Our steel tabletop, 12 mm thick, lies on a welded frame of box tube and is held down from above by M8 x 25 countersunk screws. The screws miss the tube: their axes are 16 mm inside the rail's inner face. Design what they screw into.

The rail is 60 mm high, and its top is level with the tabletop's underside. A sheet closes the frame 60 mm below that level, so no spanner gets in. Shim foil may go between rail and top where welding has pulled the frame. When the machine brakes hard it pushes sideways with 2.15 kN, shared by eight of these points. Yearly need: 480.

With no access from below, the thread has to be fixed to the frame. I weld a small steel block to the rail's inner face, its top flush with the rail, and tap it M8 right through.

It is 40 x 60 mm and 12 mm thick, with the hole 16 mm from the welded edge. The screw reaches 13 mm below the tabletop, so it uses the full thickness, over nine turns.

Each point holds 270 N sideways. At a friction of 0.15 that takes 1.8 kN of clamping. The screw gives far more: tightened to 20 N m, it pulls with 20 N m / (0.2 x 8 mm) = 12.5 kN. Where a shim on the rail alone lifts the top off the pad, this pull bends it: 12.5 kN x 16 mm = 200 N m, on 60 x 12 mm, is 139 MPa. The pad stands that, but the tube's much thinner wall would bend behind the weld. So the foil must cover the pad as well as the rail, with a hole for the screw; the top then bears on the pad, and the pull bends neither. The 60 mm edge gives the weld its length.

Laser cutting from S235 plate, then drilling and tapping, needs no tooling. The pad is coated with the frame.

CAD program (FreeCAD, mm):

```python
"""Table pad. The origin is on the screw's axis, at the pad's underside; the edge at x = 16 is welded to the rail."""

import FreeCAD as App
import Part
from FreeCAD import Vector

PAD_T = 12
PAD_W, PAD_L, PAD_HOLE = 40, 60, 16  # pads under the tabletop

pad = Part.makeBox(PAD_W, PAD_L, PAD_T, Vector(PAD_HOLE - PAD_W, -PAD_L / 2, 0))
corners = [e for e in pad.Edges if e.BoundBox.ZLength > PAD_T / 2]
pad = pad.makeFillet(2, corners)
pad = pad.cut(Part.makeCylinder(8 / 2, PAD_T))

result = pad
Part.show(result)
```
